Two half shells form a toy elephant's head round a blower. Design the left one. Datum: floor z 0, middle plane y 0, left negative, x rearward; mm.

- Right half: its 2.3 tapping screws arrive at (x, y, z) (-76, -3, 86), (-4, -10, 104.5), (-58.5, -16, 52.5). Its 2.8 pegs enter 3 deep at (-65.3, -1, 61), (-60, 0, 76), (-14, 0, 106.5), and carry tongue and blower.
- Ear: 5 mm hinge pins about (-3.4, -37.6, 79.2), axis leaning 24° rearward and 6° inward; rim ends 8 across, 24 apart; swing 66°. A stop 11 mm out takes 104 N. An inside clamp has screws at the hinge's middle and 11.2 behind, seated 7.3 inward.
- Body: two halves, parted at y 0, whose 1.6 deck has a hole of radius 33 round (-18.5, 0, 43.5), leaning 16° forward, with a notch 4.4 wide at its rear. On the deck lies a collar 7.5 high, of radius 39 inside, with ribs 1.8 high that reach in to 35.3.
- Hat: stem groove 8.6 x 2, 2.1 under (14.3, 0, 104.2), leaning 32° rearward.
- Trunk ring: bore 29.3, at x -48, seated at z 122.9.
- 200,000 yearly.

Most of this shell's work is holding other things without visible screws. It is moulded in ABS with a 1.6 mm skin and parts on the middle plane, so trunk and forehead come off one core.

Three 4.8 mm tubes take the right half's screws. They are cored down to the skin, so no solid root sinks the outside. But with their draft the tubes' walls are still about 1.7 mm thick there, where a 1.6 mm skin hides about 1 mm, so faint sink marks must be expected. Before the mould is cut, the skin needs a ring 0.5 mm deep sunk into its inside round each tube's foot. Three stouter posts, 5.4 mm across, have 3.05 mm holes for the pegs. Their walls are about 1.8 mm thick at the skin, so they need the same ring. A thin lip along much of the seam laps inside the other half.

Two long holes let the ear's rim ends swing, with notches by which its pins go in. Two flat seats behind the skin back the pins, and two 5.4 mm posts hold the clamp. These posts' walls are nearly 2 mm thick at the skin and may sink it too, but at the ear's root, where it hardly shows. They get no ring, as the skin there carries the clamp's load. The ear's rear stop lands on the skin beside the holes.

At the neck, the two halves of the body's deck close in a groove between two flanges, with a key against turning. Half a hole of 8.9 mm closes in the hat's groove in the same way.

CAD program (build123d, mm):

```python
"""Left head shell."""

import math
from functools import cache
from build123d import *

LEFT, RIGHT = -1, 1
WALL = 1.6  # skin of the shells
INNER_WALL = 1.5  # housings inside
DRAFT = 0.6  # degrees
GAP = 0.3  # seam between mouldings
LEAD_IN = 0.4  # chamfer on what enters and on what it enters
HEAD = [(-47, 37, 8, 53, 28, 0, 0), (-59.5, 43.5, 16.5, 61, 46, -2, 0.1), (-75, 57, 23.5, 69, 46.5, -8.5, 0.18),
        (-73.5, 73, 28.5, 80.5, 45, -1, 0.16), (-62, 88.5, 26.5, 93.5, 43.5, 6, 0.08), (-52.5, 104, 16, 104, 33.5, 2, 0.02),
        (-36.5, 114, -2.5, 114, 16.5, 0, 0)]
TRUNK = [(-75.5, 64.5, -52, 66, 10, 0, 0), (-86.5, 75.5, -44.5, 73, 20.5, 0, 0.02), (-86.5, 89.5, -39.5, 87, 23.5, 0, 0.02),
         (-72.5, 99.5, -38.5, 99.5, 17.5, 0, 0), (-62.5, 108.5, -34, 110, 15, 0, 0), (-62.5, 117, -33.5, 117, 15, 0, 0),
         (-62.5, 124, -33.5, 124, 15, 0, 0)]
LIP = [(-68.5, 49.5, -60, 50, 5, 0, 0), (-76.5, 54.5, -59, 54.5, 9, 1, 0), (-82, 59.5, -59, 60, 11.5, 1.5, 0), (-83, 62.5, -59, 66, 12, 1.5, 0)]
TUSK = [(-74, 80, -76.5, 75.5, 8, 0, 0.1), (-71, 79, -74.5, 71, 13, 0, 0.2), (-65.5, 77, -71, 67.5, 15, 0, 0.2), (-63, 73.5, -66, 68, 9, 0, 0.1)]
TUSK_Y = 11
TRUNK_BLEND = 3.5
SINK = 0.6  # a skin starts this far behind its parting, which gives it draft there
TRUNK_TOP = 122.8
EYE_PLANE = Plane((-44, -32.5, 89.5), x_dir=(10, -9, -2.5), z_dir=(-7, -10, 8))
EYE, EYE_PROUD, EYE_BEVEL = (11.9, 10.5), 0.6, 0.6  # half length and half height; the bevel's run for each mm of rise
NECK_LEAN = 16
NECK = Plane((-18.5, 0, 43.5), x_dir=(math.cos(math.radians(NECK_LEAN)), 0, math.sin(math.radians(NECK_LEAN))),
             z_dir=(-math.sin(math.radians(NECK_LEAN)), 0, math.cos(math.radians(NECK_LEAN))))
NECK_R, NECK_FLANGE, NECK_KEY = 33, 2, 4  # groove, its flanges and the key in it
COLLAR_H = 7.5
HAT_AT = (14.3, 104.2)
HAT_LEAN = 32
HAT_SEAT = -2.1  # a flat on the head, under the brim
TONGUE_AT, TONGUE_R, TONGUE_H = (-74.8, 62), 5.8, 4.6
HAT_GROOVE_D = 8.6
TAB_T, PEG_D, PEG_IN, TONGUE_PEG = 2, 2.8, 3, (9.5, -1)  # tongue and blower hang on pegs that reach from shell to shell
EAR_AT = (-3.4, -37.6, 79.2)
EAR_LEAN = 24
EAR_TILT = 6
EAR_ROOT = 12
EAR_BALL_R = 4
EAR_PIN_D = 5
EAR_PIN_TIP = 4.4
EAR_HOLES = {1: (16.45, 18.2, 4.1), -1: (17.8, 19.4, 3.2)}  # upper and lower: reach from the middle at the front and the rear, front radius
NOTCH_Y, HOLE_Y, HOLE_REAR = EAR_PIN_TIP - 0.7, EAR_ROOT - EAR_BALL_R - GAP, 9.2  # where notches and holes begin, and their rear edge
CLAMP_SEAT, SADDLE_AT, CLAMP_SCREWS = 7.3, 6.1, (0, 11.2)  # from the hinge's middle: inward, along it, and rearward
PILOT_D = 1.9
CLEAR_D = 2.5
POST_D = 4.8
WELL_D = 4.8
POST_FLOOR, POST_SOCKET = 1.6, 2  # of a well, and the depth to which it fits over its post
STOUT_D = 5.4  # the posts that carry ear clamp, tongue and blower
HEAD_POSTS = [(-76, 86, 3), (-4, 104.5, 10), (-58.5, 52.5, 16)]
HEAD_SEAMS = [(-20, 80, 64, 107), (0, 78, -30, 30), (-58, 86, 100, 220), (-68, 62, 197, 262)]
LAP, LAP_H, LAP_PLAY = 0.8, 1.2, 0.1  # how far the lip's face lies from the wall's inside, its height and its play
FAN_AT = (-24, 79)
SCROLL_HALF = 6
SCROLL_EYES = [(-60, 76), (-14, 106.5)]
BLOWER_L = 26.9


def sin(degrees):
    return math.sin(math.radians(degrees))


def cos(degrees):
    return math.cos(math.radians(degrees))


def tan(degrees):
    return math.tan(math.radians(degrees))


def side_plane(y=0.0):
    """A sketch plane in the side view (x, z); it looks and extrudes toward -y."""
    return Plane.XZ.offset(-y)


def pin(at, way, d, length, draft=DRAFT, lead=0.0):
    """A round post or core pin, d across where it starts, that grows by its draft along the way.
    A lead widens a hole's mouth there or, if negative, points a post's tip."""
    plane, r, end = Plane(at, z_dir=way), d / 2, d / 2 + length * tan(draft)
    if lead:
        return turned([(0, 0), (r + lead, 0), (r, abs(lead)), (end, length), (0, length)], plane)
    return Solid.make_cone(r, end, length, plane) if draft else Solid.make_cylinder(r, length, plane)


def pilot(at, way, depth):
    """The cored hole in which a tapping screw cuts its thread."""
    return pin(at, way, PILOT_D, depth, -DRAFT, 0.25)


def turned(outline, plane=Plane.XY):
    """An outline of (radius, height) revolved about the plane's normal, with its seam on the +y side."""
    face = Face(Wire.make_polygon([(0, r, h) for r, h in outline]))
    return plane * Solid.revolve(face, 360, Axis.Z)


def slab(x0, x1, y0, y1, z0, z1):
    return Solid.make_box(x1 - x0, y1 - y0, z1 - z0, Plane((x0, y0, z0)))


def left_of(y=0.0):
    return slab(-200, 200, y - 200, y, -50, 250)


def above(z, y=0.0, way=LEFT):
    """All above a height, on a plane that rises by the draft from the parting at y toward that side."""
    return Pos(0, y, z) * Rot(way * DRAFT, 0, 0) * slab(-200, 200, -150, 150, 0, 200)


def below(z):
    """All under a height, on a plane that falls from the parting by the draft."""
    return Pos(0, 0, z) * Rot(DRAFT, 0, 0) * slab(-200, 200, -150, 150, -200, 0)


def handed(part, side, about=Plane.XZ):
    return part if side == LEFT else part.mirror(about)


def skin(rows, inset=0.0, ends="or", y=0.0, bulge=1.0):
    """Half of a smooth body, lofted through the rows' sections from the plane at y toward -y.
    ends: "o" open or "r" round, for the first and the last row. inset: how far inside the skin it lies."""
    over = lambda r: (r[2], r[3], r[0], r[1], -r[4], -r[5], r[6])
    onward = lambda a, b: tuple(2 * p - q for p, q in zip(a, b))
    first = [over(rows[1]), over(rows[0])] if ends[0] == "r" else [onward(rows[0], rows[1])]
    last = [over(rows[-1]), over(rows[-2])] if ends[1] == "r" else [onward(rows[-1], rows[-2])]
    steer = [*first, *rows, *last]
    start, stop = (1.515 if ends[0] == "r" else 1), len(steer) - (2.515 if ends[1] == "r" else 2)

    def point(u, angle):
        k = min(max(int(u), 1), len(steer) - 3)
        t = u - k
        weights = ((1 - t) ** 3, 3 * t**3 - 6 * t * t + 4, 1 + 3 * (t + t * t - t**3), t**3)
        xa, za, xb, zb, wide, crown, full = (sum(w * r[i] for w, r in zip(weights, steer[k - 1:])) / 6 for i in range(7))
        c, s = cos(angle), sin(angle)
        along = (1 - c * (1 + full * s * s)) / 2 + crown / math.hypot(xb - xa, zb - za) * s * s
        return Vector(xa + (xb - xa) * along, y + SINK - bulge * wide * s * (1 + full * c * c), za + (zb - za) * along)

    def heading(u, angle):
        return (point(u + 0.002, angle) - point(u - 0.002, angle)).normalized()

    def normal(u, angle):
        return heading(u, angle).cross(point(u, angle + 0.2) - point(u, angle - 0.2)).normalized()

    inward = inset * math.copysign(1, normal((start + stop) / 2, 90).Y)
    count, angles, sections = round(4 * (stop - start)), range(0, 181, 10), []
    for k in range(count + 1):
        u = start + (stop - start) * k / count
        points = [point(u, a) + normal(u, a) * inward for a in angles]
        for p in (points[0], points[-1]):
            p.Y = y + SINK
        if k in (0, count):  # the end sections are flat; a room runs a little past an open end
            across = (points[-1] - points[0]).cross(Vector(0, 1, 0)).normalized()
            if ends[k > 0] == "o":
                across = (point(u, 180) - point(u, 0)).cross(Vector(0, 1, 0)).normalized()
                level = point(u, 0) + heading(u, 90) * (max(inset, 0) / 4 * (1 if k else -1))
                points = [p - heading(u, a) * ((p - level).dot(across) / heading(u, a).dot(across)) for p, a in zip(points, angles)]
            else:
                points = [p - across * (p - points[0]).dot(across) for p in points]
        curve = Edge.make_spline(points, parameters=list(range(len(points))))
        sections.append(Wire([curve, Edge.make_line(points[-1], points[0])]))
    return Solid.make_loft(sections)


def blend(a, b, radius):
    """Two skins as one, with the crease between them rounded."""
    both = a.fuse(b)
    return both.fillet(radius, [new_edges(a, b, combined=both).sort_by(SortBy.LENGTH)[-1]])


def hit(form, start, way):
    """Where a ray from inside leaves a form, and the form's normal there."""
    hits = [h for h in form.find_intersection_points(Axis(start, way)) if (h[0] - Vector(start)).dot(Vector(way)) > 0]
    return min(hits, key=lambda h: (h[0] - Vector(start)).length) if hits else None


def seam_laps(form, stretches, side, grow=0.0):
    """Along the rim of a left-handed shell: the left one's lips, or the right one's rebates for them."""
    inner, outer, play = WALL - 0.1, WALL - LAP, LAP_PLAY + grow
    outline, more = (([(outer, 0), (inner, 0), (inner, LAP_H), (outer + 0.3, LAP_H), (outer, LAP_H - 0.4)], 0) if side == LEFT else
                     ([(outer - play, 0.3), (inner + 0.7, 0.3), (inner + 0.7, -LAP_H - play), (outer - play, -LAP_H - play)], 1 + grow))
    laps = []
    for x, z, first, last in stretches:
        angles = [first - more + (last - first + 2 * more) * k / 32 for k in range(33)]
        path = Edge.make_spline([hit(form, (x, 0, z), (cos(a), 0, sin(a)))[0] for a in angles])
        inward = (path % 0).cross(Vector(0, 1, 0))
        laps.append(Solid.sweep(Face(Wire.make_polygon([path @ 0 + inward * u + Vector(0, y, 0) for u, y in outline])), path))
    return laps


def screw_posts(places, side):
    """The posts that join two shells, left-handed: (what is added, what is cored out).
    The left shell has tubes for the screws; the right one has wells, whose ends fit over the tubes."""
    out, into = (0, -1, 0), (0, 1, 0)
    if side == LEFT:
        return [pin((x, -end, z), out, POST_D, 30, lead=-LEAD_IN) - pilot((x, -end, z), out, 30) for x, z, end in places], []
    return ([pin((x, end + POST_SOCKET, z), out, POST_D + 2.4, 75) for x, z, end in places],
            [hole for x, z, end in places for hole in (pin((x, end - POST_FLOOR, z), out, WELL_D, 75), pin((x, end, z), out, CLEAR_D, 2, 0),
                                                       pin((x, end + POST_SOCKET, z), out, POST_D + 0.2, POST_SOCKET, 0, 0.3))])


def within(solids, form, parting=0.0):
    """The solids as far as they lie inside a left-hand form or stand past its parting."""
    room = form.fuse(slab(-200, 200, parting, parting + 30, -50, 250))
    return [piece for solid in solids for piece in (solid & room).solids()]


HAT_PLANE = Plane((HAT_AT[0], 0, HAT_AT[1]), x_dir=(cos(HAT_LEAN), 0, -sin(HAT_LEAN)), z_dir=(sin(HAT_LEAN), 0, cos(HAT_LEAN)))
HEAD_PEGS = [(TONGUE_AT[0] + TONGUE_PEG[0], TONGUE_AT[1] + TONGUE_PEG[1], -TAB_T / 2, TAB_T / 2),
             *[(x, z, 0, INNER_WALL) for x, z in SCROLL_EYES]]  # x, z, and from where to where in y the tab lies
HINGE = Vector(sin(EAR_LEAN) * cos(EAR_TILT), sin(EAR_TILT), cos(EAR_LEAN) * cos(EAR_TILT))
REARWARD = Vector(cos(EAR_LEAN), 0, -sin(EAR_LEAN))
OUTWARD = REARWARD.cross(HINGE)
SOCKET_PLANE = Plane(EAR_AT, x_dir=REARWARD, z_dir=(0, -1, 0))


def over_deck(depth=0.0):
    """All above the body's deck, on which the collar lies, or above a plane that much lower."""
    return NECK * (above(-0.05 - depth, way=RIGHT) & slab(-60, 60, -60, 60, -10, 30))


@cache
def head_form(inset=0.0):
    """Head, trunk and lower lip as one left half."""
    seat = turned([(0, HAT_SEAT - inset - 0.05), (20, HAT_SEAT - inset - 0.65), (20, 5), (0, 5)], HAT_PLANE)
    landing = turned([(38 - inset, -3), (60, -3), (60, COLLAR_H + 1.2 + inset), (38 - inset, COLLAR_H + 0.1 + inset)], NECK)  # on the collar
    return blend(skin(HEAD, inset), skin(TRUNK, inset, "ro"), TRUNK_BLEND + inset).cut(seat, landing).fuse(skin(LIP, inset, "ro"))


def tusk_form(inset=0.0):
    return skin(TUSK, inset, "rr", -TUSK_Y)


def mouth():
    """The scoop under the trunk in which the tongue lies."""
    return Solid.make_sphere(TONGUE_R + GAP, Plane((TONGUE_AT[0], 0, TONGUE_AT[1] + TONGUE_H - TONGUE_R + 0.2), x_dir=(0, 1, 0), z_dir=(1, 0, 0))) & above(TONGUE_AT[1] - 1)


def neck_bore(grow=0.0):
    r = NECK_R - WALL + grow
    return turned([(0, -6), (r, -6), (r, 2), (r + NECK_FLANGE, 3), (r + NECK_FLANGE, 13), (0, 13)], NECK)


def hat_hole(grow=0.0):
    r = HAT_GROOVE_D / 2 + 0.15 + grow
    return turned([(0, -5), (r, -5), (r, HAT_SEAT + 0.5), (0, HAT_SEAT + 0.5)], HAT_PLANE)


def ear_openings():
    """The two holes for the rim's ends, long enough for the swing, with the notches by which the pins go in."""
    ahead, notch = -EAR_BALL_R - 0.2, EAR_PIN_D / 2
    with BuildSketch(SOCKET_PLANE.offset(-8)) as openings:
        for way, (front, rear, radius) in EAR_HOLES.items():
            near, tip = way * HOLE_Y, way * NOTCH_Y
            with BuildLine():
                FilletPolyline((ahead, near), (notch, near), (notch, tip), (HOLE_REAR, tip), (HOLE_REAR, way * rear), (ahead, way * front),
                               radius=[3.9, 0.4, 0.2, 0.2, 2.2, radius], close=True)
            make_face()
    return [Solid.extrude(face, (0, -20, 0)) for face in openings.sketch.faces()]


def ear_seats():
    """Two flat seats for the ear's pins, and the posts of their clamp."""
    with BuildSketch(SOCKET_PLANE) as pads:
        with Locations((0.2, SADDLE_AT), (0.2, -SADDLE_AT)):
            Rectangle(4.4, 3)
    clear = Plane(Vector(EAR_AT) + OUTWARD * EAR_PIN_D / 2, z_dir=OUTWARD) * slab(-20, 20, -20, 20, 0, 20)
    posts = [pin((x, 0, -CLAMP_SEAT), (0, 0, 1), STOUT_D, 15) - pilot((x, 0, -CLAMP_SEAT), (0, 0, 1), 15) for x in CLAMP_SCREWS]
    return [*(Solid.extrude(face, (0, -10, 0)) & clear for face in pads.sketch.faces()), *(SOCKET_PLANE * post for post in posts)]


@cache
def head_blank():
    """What both head shells share, left-handed."""
    r, flange, low = NECK_R - 0.15, NECK_R + NECK_FLANGE, -2 * WALL - 0.4
    with BuildPart() as eye:
        for height in (-2, 4):
            with BuildSketch(EYE_PLANE.offset(height)):
                Ellipse(*(half - height * EYE_BEVEL for half in EYE))
        loft()
    with BuildPart() as shell:
        add(head_form())
        add(tusk_form())
        add(eye.part & skin(HEAD, -EYE_PROUD))  # the eye's pad; its colours are printed
        # neck: a groove between two flanges that the body's deck closes on
        add(turned([(0, low - 0.2), (r - 3, low - 0.2), (flange, low), (flange, 10), (0, 10)], NECK))
        add(turned([(r, -3), (flange + 1, -3), (flange + 1, 0.3), (r, 0.1)], NECK) & over_deck(WALL + 0.15), mode=Mode.SUBTRACT)
        add(NECK * slab(r - 1, flange - 0.2, -NECK_KEY / 2, 1, -WALL - 1, 1))
        add(left_of(), mode=Mode.INTERSECT)
        add(below(TRUNK_TOP), mode=Mode.INTERSECT)
        for room in (head_form(WALL), tusk_form(WALL), neck_bore(), mouth()):
            add(room, mode=Mode.SUBTRACT)
        add(within(ear_seats(), head_form(WALL / 2)))
        add(ear_openings(), mode=Mode.SUBTRACT)
        add(hat_hole(), mode=Mode.SUBTRACT)
    return shell.part


def finned_post(x, y, z):
    """Four fins round a slim core."""
    with BuildPart() as post:
        for turn in (45, -45):
            for along, span, thickness in ((0, STOUT_D, 1), (40, STOUT_D + 4.4, 1.8)):
                with BuildSketch(side_plane(y - along)):
                    with Locations((x, z)):
                        Rectangle(span, thickness, rotation=turn)
            loft()
        add(pin((x, y, z), (0, -1, 0), PEG_D, 40))
    return post.part


side = LEFT

posts, holes = screw_posts(HEAD_POSTS, side)
for x, z, y0, y1 in HEAD_PEGS:  # posts that hold tongue and blower between them; the right one's peg enters the left one
    end = y0 if side == LEFT else -y1
    if side == RIGHT:
        length = y1 - y0 + PEG_IN
        posts += [finned_post(x, end, z), pin((x, end + length, z), (0, -1, 0), PEG_D, length, 0, -0.6)]
    else:
        posts.append(pin((x, end, z), (0, -1, 0), STOUT_D, 40) - pin((x, end, z), (0, -1, 0), PEG_D + 0.25, 40, -DRAFT, LEAD_IN))
if side == RIGHT:  # a ring that carries the blower motor's rear bearing
    start = (FAN_AT[0], -SCROLL_HALF - INNER_WALL - BLOWER_L - GAP, FAN_AT[1])
    posts.append(pin(start, (0, -1, 0), 11, 15) - pin(start, (0, -1, 0), 8.7, 15, -DRAFT))
with BuildPart() as shell:
    add(head_blank())
    add(within(posts, head_form(WALL / 2)))
    add(seam_laps(head_form(), HEAD_SEAMS, side), mode=Mode.ADD if side == LEFT else Mode.SUBTRACT)
    for hole in holes:
        add(hole, mode=Mode.SUBTRACT)

result = handed(shell.part, side)
```
